The front of a drone's camera head has one stadium-shaped window with two lenses behind it, an ordinary and a thermal one. We want a dark face that fills the window round both lenses and shades neither.

Datum: the window's centre, x across, z ahead from the ledge on which your part rests. The window is 27.6 x 13.8 mm at the ledge and widens slightly toward the front; the ledge is 1.2 mm wide, and the head's outer face is at z = 1.2. The ordinary lens has a 9 mm barrel at x = -6.6, the thermal one a 7.4 mm barrel at x = 7.2, both on the centre line with their fronts at z = 0.4. There is no load beyond handling. The head works outdoors from -10 to 40 °C, and we make 50,000 a year.

A clear window over both lenses would be simpler to wipe, but clear plastic stops the long-wave infrared that the thermal camera sees. So the bezel has an open hole for each lens. It is moulded in black PC and glued on the ledge.

The plate is 27.45 x 13.65 mm, which leaves 0.15 mm in the window for placing it, and 1.1 mm thick, so its face lies 0.1 mm behind the head's and is not the first thing to be scraped.

The holes are 9.6 and 8.2 mm at the back, 0.3 and 0.4 mm clear of the barrels all round. They flare 15° toward the front, which keeps their edges out of the view. Between them 4.3 mm of face remains. A shallow slot, 3.6 x 1.5 mm, lies in the front above the middle.

CAD program (build123d, mm):

```python
"""Camera bezel. z points ahead."""

import math
from build123d import *

DRAFT = 1.0


def tan(degrees):
    return math.tan(math.radians(degrees))


def outline(corners, radii):
    """A closed flat wire through the corners, each rounded by its radius."""
    points = [Vector(*c) for c in corners]
    radii = radii if isinstance(radii, list) else [radii] * len(points)
    ways = [((a - p), (b - p)) for a, p, b in zip(points[-1:] + points, points, points[1:] + points[:1])]
    halves = [math.radians(a.get_angle(b)) / 2 for a, b in ways]
    wanted = [r / math.tan(h) for r, h in zip(radii, halves)]
    room = [min(1, 0.98 * b.length / max(t + u, 1e-9)) for (a, b), t, u in zip(ways, wanted, wanted[1:] + wanted[:1])]
    arcs = []
    for k, (p, (a, b), h) in enumerate(zip(points, ways, halves)):
        t, a, b = wanted[k] * min(room[k - 1], room[k]), a.normalized(), b.normalized()
        arcs.append((p + a * t, p + (a + b).normalized() * (t * (1 - math.sin(h)) / math.cos(h)) if t else None, p + b * t))
    edges = []
    for (start, middle, end), following in zip(arcs, arcs[1:] + arcs[:1]):
        if middle is not None:
            edges.append(Edge.make_three_point_arc(start, middle, end))
        edges.append(Edge.make_line(end, following[0]))
    return Wire(edges)


def oblong(width, length, x=0, y=0):
    return [(x + width / 2, y - length / 2), (x + width / 2, y + length / 2), (x - width / 2, y + length / 2), (x - width / 2, y - length / 2)]


def inset(corners, by):
    """The outline with each side moved inward, all by one distance or each by its own."""
    points = [Vector(*c) for c in corners]
    sides = [(b - a).normalized() for a, b in zip(points, points[1:] + points[:1])]
    turn = math.copysign(1, sum(a.cross(b).Z for a, b in zip(points, points[1:] + points[:1])))
    by = by if isinstance(by, list) else [by] * len(points)
    moved = []
    for k, p in enumerate(points):
        a, b = sides[k - 1], sides[k]
        q = p + (b * by[k - 1] - a * by[k]) * (turn / a.cross(b).Z)
        moved.append((q.X, q.Y))
    return moved


def hull(rows, radii, wall=0.0, ruled=False, at=Plane.XY):
    """A solid through rows (height, corners); with a wall, the room inside it, open at both ends."""
    wires = []
    for k, (height, corners) in enumerate(rows):
        own = radii[k] if isinstance(radii, tuple) else radii
        own = own if isinstance(own, list) else [own] * len(corners)
        if wall:
            (h0, before), (h1, after) = rows[max(k - 1, 0)], rows[min(k + 1, len(rows) - 1)]
            steps = []
            for i, corner in enumerate(corners):
                j = (i + 1) % len(corners)
                side = (Vector(*corners[j]) - Vector(*corner)).normalized()
                drift = (Vector(*after[i]) + Vector(*after[j]) - Vector(*before[i]) - Vector(*before[j])) / 2
                steps.append(wall * math.hypot(1, side.cross(drift).Z / (h1 - h0)))
            corners, own = inset(corners, steps), [r and max(r - wall, 0.3) for r in own]
        wires.append(outline([at.from_local_coords((x, y, height)) for x, y in corners], own))
    return Solid.make_loft(wires, ruled)


def prism(corners, radius, start, end, draft=DRAFT, at=Plane.XY):
    """An outline as drawn at start, run to end; a positive draft narrows it on the way."""
    step = abs(end - start) * tan(draft)
    radii = radius if isinstance(radius, list) else [radius] * len(corners)
    return hull([(start, corners), (end, inset(corners, step))], (radii, [r and max(r - step, 0.15) for r in radii]), ruled=True, at=at)


def post(x, y, d, start, end, draft=DRAFT, at=Plane.XY):
    """A round post or hole of diameter d at start, run to end; a positive draft narrows it on the way."""
    place = Plane(at.from_local_coords((x, y, start)), at.x_dir, at.z_dir * math.copysign(1, end - start))
    height = abs(end - start)
    return Solid.make_cone(d / 2, d / 2 - height * tan(draft), height, place) if draft else Solid.make_cylinder(d / 2, height, place)


def slot(width, length, start, end, x=0, y=0, draft=DRAFT, at=Plane.XY):
    """A prism with two round ends."""
    return prism(oblong(width, length, x, y), 0.48 * min(width, length), start, end, draft, at)


def cut(solids):
    add(solids, mode=Mode.SUBTRACT)


LENS_X = (-6.6, 7.2)
CAMERA_WINDOW = (27.6, 13.8)

with BuildPart() as bezel:
    add(slot(CAMERA_WINDOW[0] - 0.15, CAMERA_WINDOW[1] - 0.15, 0, 1.1, draft=2))
    cut([post(LENS_X[0], 0, 9.6, 0, 1.2, -15), post(LENS_X[1], 0, 8.2, 0, 1.2, -15), slot(3.6, 1.5, 0.85, 1.2, 0.6, 5, -5)])

result = bezel.part
```
